- Roof of a quadcopter's body. It carries the battery and a satellite receiver, and holds the camera mount down.
- Datum: centre of the aircraft, x to the tail.
- It rests on eight 5 mm standoffs with M3 threads 8 mm deep: (-68, ±14), (-35, ±16), (36, ±16), (65, ±12). The screws are 8 mm long.
- Camera cheeks 2 mm thick, with tabs 8.2 mm wide, come up at x = -56.5, y = ±10.8, or ±15.7 for a wider camera.
- When the camera tilts, its 14.5 mm lens ring rises through the roof's level between x = -68 and -57.
- Pack: 76 x 35 x 30 mm, 165 g, centred at x = -8. It lies on a rubber pad, 70 x 24 x 4 mm, stuck to the roof, which keeps it off the 1.65 mm high screw heads at (-35, ±16). A strap 20 mm wide and 1.5 mm thick holds it, centred at x = -1. At full thrust the pack presses down with 5 N.
- Receiver 18 mm square at x = 56; radio signals must pass.
- 500 a year. Light, dry use; no carbon laminate.

Phenolic laminate suits a roof with radio parts on it: it is light and doesn't screen them. It is routed and drilled from 1.5 mm sheet.

That thickness is enough. The pack's 5 N in the middle of the 71 mm between standoffs gives 89 N mm. The slots leave 28.8 mm of width there, so the stress is about 8 MPa. It also leaves 6.5 mm of each screw in its standoff.

The plate is 142.5 x 39 mm. A notch 16.5 mm wide runs in from the nose to x = -51.5, and gives the lens ring 1 mm on each side. The strap passes through two slots, 35.5 x 3 mm, at y = ±14.4, so it goes under the plate and pulls the pack straight down; 3.6 mm of sheet stays outside each slot.

Slots of 10 x 2.3 mm take the cheeks' tabs in either position. Fourteen narrow slots, a 6.5 mm hole, two 2 mm holes and a shallow scoop in the tail complete it.

CAD program (CadQuery, mm):

```python
"""Top plate."""

import cadquery as cq

PLATE_T = 2
TOP_T = 1.5
M3_CLEAR = 3.2
BODY_W = 39
STANDOFFS = [(-68, 14), (-35, 16), (36, 16), (65, 12)]  # x, y of each pair
TOP_NOSE, TOP_TAIL, TOP_CORNER = -72.5, 70, 5.5
NOTCH_X, NOTCH_W, NOTCH_R = -51.5, 16.5, 5
TAIL_SCOOP, TAIL_SCOOP_R = 2.5, 11
SLOT_W = 2.1
TOP_SLOTS = [(-42, -23, 4.7), (-18.5, 11, 4.7), (15, 26.5, 4.7), (31, 53.5, 4.7), (-35.5, -21.5, 9.6), (21, 35, 9.6), (38, 56, 9.6)]  # from x, to x, y
STRAP_SLOT, STRAP_SLOT_W = (-18.5, 17, 14.4), 3
CHEEK_X, CHEEK_SLOT, CHEEK_SLOT_W, SPARE_CHEEK_Y = -56.5, 10, PLATE_T + 0.3, 15.7
AERIAL_HOLE_X, AERIAL_HOLE_D = 58, 6.5
TIE_HOLE, TIE_HOLE_D = (65.5, 4.7), 2
CAMERA_W = 19
WASHER_T = 0.3
CHEEK_Y = CAMERA_W / 2 + WASHER_T + PLATE_T / 2


def both_sides(points):
    return [(x, side * y) for x, y in points for side in (1, -1)]


def slots(rows, width):
    """A cutter of lengthwise slots on both sides of the middle line."""
    cutter = cq.Workplane("XY")
    for start, end, y in rows:
        cutter = (
            cutter.pushPoints(both_sides([((start + end) / 2, y)]))
            .slot2D(end - start, width)
            .extrude(TOP_T)
        )
    return cutter


CHEEK_SLOTS = [(CHEEK_X - CHEEK_SLOT / 2, CHEEK_X + CHEEK_SLOT / 2, y) for y in (CHEEK_Y, SPARE_CHEEK_Y)]

notch = (
    cq.Workplane("XY")
    .center(TOP_NOSE, 0)
    .rect(2 * (NOTCH_X - TOP_NOSE), NOTCH_W)
    .extrude(TOP_T)
    .edges("|Z")
    .fillet(NOTCH_R)
)
scoop = (
    cq.Workplane("XY")
    .center(TOP_TAIL - TAIL_SCOOP + TAIL_SCOOP_R, 0)
    .circle(TAIL_SCOOP_R)
    .extrude(TOP_T)
)

plate = (
    cq.Workplane("XY")
    .moveTo((TOP_NOSE + TOP_TAIL) / 2, 0)
    .rect(TOP_TAIL - TOP_NOSE, BODY_W)
    .extrude(TOP_T)
    .cut(notch)
    .cut(scoop)
    .edges("|Z")
    .edges("<X or >X")
    .fillet(TOP_CORNER)
    .cut(slots(TOP_SLOTS, SLOT_W))
    .cut(slots(CHEEK_SLOTS, CHEEK_SLOT_W))
    .cut(slots([STRAP_SLOT], STRAP_SLOT_W))
)

result = (
    plate.faces(">Z")
    .workplane(origin=(0, 0, 0))
    .pushPoints(both_sides(STANDOFFS))
    .hole(M3_CLEAR)
    .pushPoints([(AERIAL_HOLE_X, 0)])
    .hole(AERIAL_HOLE_D)
    .pushPoints(both_sides([TIE_HOLE]))
    .hole(TIE_HOLE_D)
)
```
